A glossy dark face for a drone's camera housing, framing two lenses. It is glued into a recess 1.0 mm deep. Heights are from the housing's tilt axis, widths from its middle.

- Upper recess: height −0.1 to 11.1, about 15.8 mm wide at the bottom and 19 mm at the top.
- Lower recess: height −13.1 to −1.9, about 13.4 mm wide at the bottom and 14.2 mm at the top.
- A channel 10.2 mm wide joins them, from height −3 to 1.
- Main lens ring: 8.0 mm, 2.6 mm off the middle at height 5.6. Second ring: 6.4 mm, in the middle at height −8. Both are glued to the housing, not to this piece, once it is in place. A stub on the second ring's back centres it in a hole in the recess floor; the main ring's back is flat.
- A 2.2 mm hole in the recess floor, 3.5 mm off the middle on the other side from the main lens at height −0.3, can take a gate mark.
- It may stand at most 0.5 mm proud. It sees sun and wiping.

Gloss, sunlight and wiping point to acrylic, which is harder on the surface than most clear plastics and ages well outdoors. It carries no load, so its brittleness matters little here. It is injection moulded in a polished tool.

Two separate panes would need aligning by hand. A bridge 10 mm wide and 2.6 mm high joins them, so one piece is placed and glued. The panes leave 0.1 mm to the recess all round.

The lens holes are 8.2 and 6.6 mm, which leaves 0.1 mm round each ring. The second ring is set by its stub in the housing and must not be pushed aside. Nothing in the housing centres the main ring, so its hole in this piece does, to within 0.2 mm each way: 0.1 mm in the hole and 0.1 mm that this piece has in the recess. The gate goes on the back, over the hole in the recess floor, so its mark neither shows nor lifts the piece.

The body is 1.0 mm thick and fills the recess. Each pane has a rim 0.35 mm proud with a sloping inner side, so a flat surface touches the rim before the glossy middle.

The model, in build123d:

```python
"""Lens bezel."""

import math
from build123d import *

DRAFT = 1
ADD = Mode.ADD
CUT = Mode.SUBTRACT
RUN = 0.2
POD_FRONT = 13
UPPER_PANE = [(7.8, 0, 1.5), (9.4, 11, 1.2)]
LOWER_PANE = [(6.6, -13, 1.5), (7, -2, 0.6)]
BEZEL_T, MAIN_LENS, MAIN_LENS_D, SECOND_LENS, SECOND_LENS_D = 1, (2.6, 5.6), 8, (0, -8), 6.4
ALONG_Y = Plane.XZ


def both(half):
    """A symmetric outline from its half on +x."""
    return list(half) + [(-c[0], *c[1:]) for c in reversed(half) if c[0]]


def rect(x0, x1, y0, y1, r=0):
    return [(x0, y0, r), (x1, y0, r), (x1, y1, r), (x0, y1, r)]


def centred(w, h, x=0, y=0, r=0):
    return rect(x - w / 2, x + w / 2, y - h / 2, y + h / 2, r)


def lean(height, draft=DRAFT):
    return abs(height) * math.tan(math.radians(draft))


def outline(corners, z=0, inset=0, plane=Plane.XY, slope=(0, 0)):
    """A sketch through corners (x, y, radius), moved in by inset, at the height z, sloping along x and y."""
    points = [Vector(c[0], c[1]) for c in corners]
    sense = 1 if sum(a.cross(b).Z for a, b in zip(points, points[1:] + points[:1])) > 0 else -1
    lift = lambda p: plane.from_local_coords((p.X, p.Y, z + slope[0] * p.X + slope[1] * p.Y))
    bends = []
    for k, p in enumerate(points):
        into, out = (p - points[k - 1]).normalized(), (points[(k + 1) % len(points)] - p).normalized()
        inward = Vector(-into.Y - out.Y, into.X + out.X) * (sense / (1 + into.dot(out)))
        p, turn = p + inward * inset, math.atan2(into.cross(out).Z, into.dot(out))
        convex = math.copysign(1, turn) * sense
        if len(corners[k]) > 2 and corners[k][2]:
            r = max(corners[k][2] - convex * inset, 0.2)
            run, rise = r * math.tan(abs(turn) / 2), r / math.cos(turn / 2) - r
            bends.append([lift(q) for q in (p - into * run, p + inward.normalized() * (convex * rise), p + out * run)])
        else:
            bends.append([lift(p)])
    edges = []
    for bend, following in zip(bends, bends[1:] + bends[:1]):
        if len(bend) > 1:
            edges.append(Edge.make_three_point_arc(*bend))
        edges.append(Edge.make_line(bend[-1], following[0]))
    return Face(Wire(edges))


def tiers(corners, levels, plane=Plane.XY, mode=ADD):
    """An outline lofted through levels (height, inset)."""
    loft([outline(corners, z, inset, plane) for z, inset in levels], ruled=True, mode=mode)


def prism(corners, z0, z1, draft=DRAFT, inset=0, plane=Plane.XY, mode=ADD):
    """An outline raised from z0 to z1, narrowing by the draft."""
    tiers(corners, [(z0, inset), (z1, inset + math.copysign(lean(z1 - z0, draft), draft))], plane, mode)


def round_off(at, steps, plane=Plane.XY, mode=ADD):
    """A round feature at (x, y), revolved through steps (diameter, height)."""
    centre = Plane(plane.from_local_coords((at[0], at[1], 0)), x_dir=plane.x_dir, z_dir=plane.z_dir)
    profile = [(0, 0, steps[0][1]), *((d / 2, 0, z) for d, z in steps), (0, 0, steps[-1][1])]
    revolve(Face(Wire.make_polygon([centre.from_local_coords(p) for p in profile])), Axis(centre.origin, centre.z_dir), mode=mode)


def post(at, d, z0, z1, draft=DRAFT, plane=Plane.XY, mode=ADD):
    """A boss or hole from z0 to z1, narrowing by the draft."""
    round_off(at, [(d, z0), (d - 2 * math.copysign(lean(z1 - z0, draft), draft), z1)], plane, mode)


back, face = POD_FRONT - BEZEL_T, POD_FRONT
with BuildPart() as bezel:
    for pane in (UPPER_PANE, LOWER_PANE):
        prism(both(pane), back, face + 0.35, 0, plane=ALONG_Y)
        tiers(both(pane), [(face, 0.9), (face + 0.35, 0.6)], ALONG_Y, CUT)
    prism(centred(10, 2.6, y=-1), back, face, 0, plane=ALONG_Y)
    post(MAIN_LENS, MAIN_LENS_D + RUN, back, face + 1, 0, ALONG_Y, CUT)
    post(SECOND_LENS, SECOND_LENS_D + RUN, back, face + 1, 0, ALONG_Y, CUT)

result = bezel.part
```
